- Carries a conveyor drive on the drum's shaft and turns the drum: 330 Nm peak, 36.5 rpm, both ways.
- Datum: outer face of the front seal; lengths run toward the machine.
- Drum's shaft: 30 mm, 8 mm key (DIN 6885, keyway to 33.3 mm), entering from the machine's side; the key lies behind 35 mm. A disc against a DIN 472 ring for a 30 mm bore, at 0.7 to 2 mm, holds the drive on.
- Seals for 45 mm at 0 to 7 and 103.5 to 110.5 mm.
- Bearings of 45 mm bore at 11 to 27 and 84 to 100 mm.
- Gear: 48 mm bore, pressed on at 32 to 64 mm, with a key 14 × 9 × 25 mm, 5.5 mm deep, centred at 49 mm. A loose sleeve of 45.1 mm bore follows it.
- Drum load: 2,500 N at 110.5 mm.
- 20,000 a year.

Everything behind the front bearing slides on from the machine's side, so the outside steps down that way: a 54 mm collar, 48.05 mm for the gear, 45.01 mm for bearing and seal. The collar parts the front bearing from the gear.

The two keyways lie on opposite sides. Under the gear's key 3.4 mm of wall is left; with the drum's keyway on the same side it would be 0.2 mm.

The drum's keyway ends in a 38 mm relief, into which the slotting tool runs out, and the ring's groove stays unbroken. Pressing the gear on squeezes the bore, so it is opened to 30.2 mm there. The drum's shaft bears on lands of 25 and 47 mm.

Counting only the metal outside the keyway, a tube of 44.4 / 37.5 mm, 330 Nm gives about 39 MPa. That is low for heat-treated 42CrMo4. The shaft is turned from tube; seats, seal tracks and bore are ground.

The model, in OpenSCAD:

```openscad
/*
Hollow shaft. z = 0 is its front end, 2 mm ahead of the brief's datum, and z runs toward the machine.

The lengths in the tables are the gearmotor's y: the datum lies at y = 119, the shaft's front end at y = 117.
*/

$fn = 96;
eps = 0.01;

B6009 = [45, 75, 16, 54];
Y_OUTPUT_BEARING = 130;
LEAD_IN = 0.5;
K6 = 0.01;
HEAVY_PRESS = 0.05;
RELIEF = 1.5;
RELIEF_DEPTH = 0.3;
BORE = 30;  // 30 H7 with a DIN 6885 keyway from the machine's side
BORE_LEAD_IN = 0.8;
BORE_KEYWAY = [8, 18.3];
BORE_RELIEF = [38, 146, 152];
BORE_WAIST = [30.2, 152, 184];  // the output wheel's fit closes the bore by 0.03 here; a land of 25 lies before it, and one of 47 behind
BORE_GROOVE = [31.4, 119.7, 121];  // DIN 472, 30: for the disc that holds the drive on the drum's shaft
HOLLOW_SHAFT = [117, [[Y_OUTPUT_BEARING + B6009[2], 45 + K6], [151, 54], [182.5, 48 + HEAVY_PRESS], [231.5, 45 + K6]]];
WHEEL_BORE = 48;
KEY = [14, 9, 25, 5.5, 168];  // DIN 6885 A: width, height, length, depth in the shaft, middle y

origin = HOLLOW_SHAFT[0];
ends = [for (step = HOLLOW_SHAFT[1]) step[0] - origin];
radii = [for (step = HOLLOW_SHAFT[1]) step[1] / 2];
length = ends[3];

function relief_radius(r) = round(2 * r) / 2 - RELIEF_DEPTH;


// Radius and z along the shaft, with a lead-in at the free end of each seat
// and a groove at each shoulder that a ground seat runs up to.
module stepped_shaft() {
    rotate_extrude()
        polygon([
            [0, 0],
            // output bearing's seat
            [radii[0] - LEAD_IN, 0],
            [radii[0], LEAD_IN],
            [radii[0], ends[0] - RELIEF],
            [relief_radius(radii[0]), ends[0] - RELIEF],
            [relief_radius(radii[0]), ends[0]],
            // collar
            [radii[1], ends[0]],
            [radii[1], ends[1]],
            // output wheel's seat
            [relief_radius(radii[2]), ends[1]],
            [relief_radius(radii[2]), ends[1] + RELIEF],
            [radii[2], ends[1] + RELIEF],
            [radii[2], ends[2] - LEAD_IN],
            [radii[2] - LEAD_IN, ends[2]],
            // rear seat
            [relief_radius(radii[3]), ends[2]],
            [relief_radius(radii[3]), ends[2] + RELIEF],
            [radii[3], ends[2] + RELIEF],
            [radii[3], length - LEAD_IN],
            [radii[3] - LEAD_IN, length],
            [0, length]
        ]);
}

module bore() {
    rotate_extrude()
        polygon([
            [0, -eps],
            [BORE / 2 + BORE_LEAD_IN + eps, -eps],
            [BORE / 2, BORE_LEAD_IN],
            [BORE / 2, BORE_GROOVE[1] - origin],
            [BORE_GROOVE[0] / 2, BORE_GROOVE[1] - origin],
            [BORE_GROOVE[0] / 2, BORE_GROOVE[2] - origin],
            [BORE / 2, BORE_GROOVE[2] - origin],
            [BORE / 2, BORE_RELIEF[1] - origin],
            [BORE_RELIEF[0] / 2, BORE_RELIEF[1] - origin],
            [BORE_RELIEF[0] / 2, BORE_RELIEF[2] - origin],
            [BORE_WAIST[0] / 2, BORE_WAIST[1] - origin],
            [BORE_WAIST[0] / 2, BORE_WAIST[2] - origin],
            [BORE / 2, BORE_WAIST[2] - origin],
            [BORE / 2, length - BORE_LEAD_IN],
            [BORE / 2 + BORE_LEAD_IN + eps, length + eps],
            [0, length + eps]
        ]);
}

module bore_keyway() {
    translate([0, -BORE_KEYWAY[0] / 2, BORE_RELIEF[2] - origin - 1])
        cube([BORE_KEYWAY[1], BORE_KEYWAY[0], length]);
}

// The output wheel's key pocket, opposite the bore's keyway.
module key_pocket() {
    translate([-(WHEEL_BORE / 2 - KEY[3]) - KEY[1], 0, KEY[4] - origin])
        rotate([0, 90, 0])
            linear_extrude(KEY[1])
                hull()
                    for (side = [-1, 1])
                        translate([side * (KEY[2] - KEY[0]) / 2, 0])
                            circle(d = KEY[0]);
}

difference() {
    stepped_shaft();
    bore();
    bore_keyway();
    key_pocket();
}
```
